In a robot joint a thin steel tube carries a cable through a hollow motor shaft. One end of the tube is fixed; the other comes out behind the motor's encoder and needs guarding. Depths are from the encoder's back face.

- Tube: 14 mm outside, 13 mm inside, ending 1.5 mm behind that face. It turns at up to 90°/s and may run out by 0.2 mm.
- Motor shaft round it: 16 mm bore, up to 1500 rpm, ending 1.5 mm inside the face. The tube must never touch it, even when the cable pulls sideways.
- Encoder: 40 mm across, centre bore 20.5 mm, two M2 screws on a 35 mm circle.
- The 5.5 mm cable bends away just behind and must not rub on the tube's cut edge.
- Room behind the face: 41 mm across and 4.5 mm deep, screw heads included.
- No lubrication. 100 a year.

Two jobs meet here: limit the tube's sideways movement, and cover its edge. Acetal suits both, since it runs dry on steel and is kind to a cable's sheath. The piece is turned from bar, with two holes drilled in a jig.

The bore is 14.6 mm, 0.3 mm clear all round. That exceeds the 0.2 mm run-out, so the tube normally turns without contact. If the cable pulls it aside, it meets the acetal long before it crosses the 1 mm gap to the fast shaft.

Behind the tube's end the bore narrows to 12 mm, with its inner corner broken by 0.2 mm, and a 1 mm chamfer leads the cable out. This lip starts 2 mm behind the face, 0.5 mm clear of the tube.

A 13 mm lip, level with the tube's inside, would cover the edge only while the tube runs true. Run-out would bring the cut edge up to 0.2 mm inside that lip, and a tube pushed right across its play 0.3 mm, so the cable could rub on it. At 12 mm the lip stands 0.5 mm inside a centred tube, and still 0.2 mm at the worst.

A spigot of 20.46 mm, 1 mm long, centres the piece in the encoder and stops 0.5 mm short of the shaft. The flange is 2 mm thick; with M2 heads on it, it takes 4 mm of the 4.5 mm.

The model, in CadQuery:

```python
"""Large tube steady."""

import cadquery as cq

LEAD_IN = 0.5  # chamfer on bores and spigots
FIT = 0.04  # clearance of a spigot in its bore
CLEAR = {2: 2.4}

encoder = 40
tail = 20 - 0.5
tube_d, tube_wall = 14, 0.5  # long cable tube

# a bush behind the encoder: it covers the steel tube's far edge, and bears only if the cable pulls the tube aside
spigot_high = 1
thick = 2
neck = 1.5
play = 0.6
overlap = 0.5  # of its lip, inward from the tube's inside

# z = 0 lies on the encoder's back, whose bore centres it. Its lip stands further in than the tube's inside,
# and covers the edge even when the tube is pushed aside.
tube = tube_d / 2
bore = tube + play / 2
lip = tube - tube_wall - overlap
spigot = (tail + 1 - FIT) / 2
end = -thick - neck

outline = [
    (bore + LEAD_IN, spigot_high), (bore, spigot_high - LEAD_IN),
    (bore, -thick),
    (lip + 0.2, -thick), (lip, -thick - 0.2),
    (lip, end + 1), (lip + 1, end),
    (tube + 2 - 0.3, end), (tube + 2, end + 0.3),
    (tube + 2, -thick),
    (encoder / 2 - 0.3, -thick), (encoder / 2, -thick + 0.3),
    (encoder / 2, 0),
    (spigot, 0),
    (spigot, spigot_high - 0.3), (spigot - 0.3, spigot_high),
]

steady = cq.Workplane("XZ").polyline(outline).close().revolve(360, (0, 0), (0, 1))

# encoder screws
result = (
    steady.copyWorkplane(cq.Workplane("XY"))
    .pushPoints([((encoder - 5) / 2, 0), (-(encoder - 5) / 2, 0)])
    .hole(CLEAR[2])
)
```
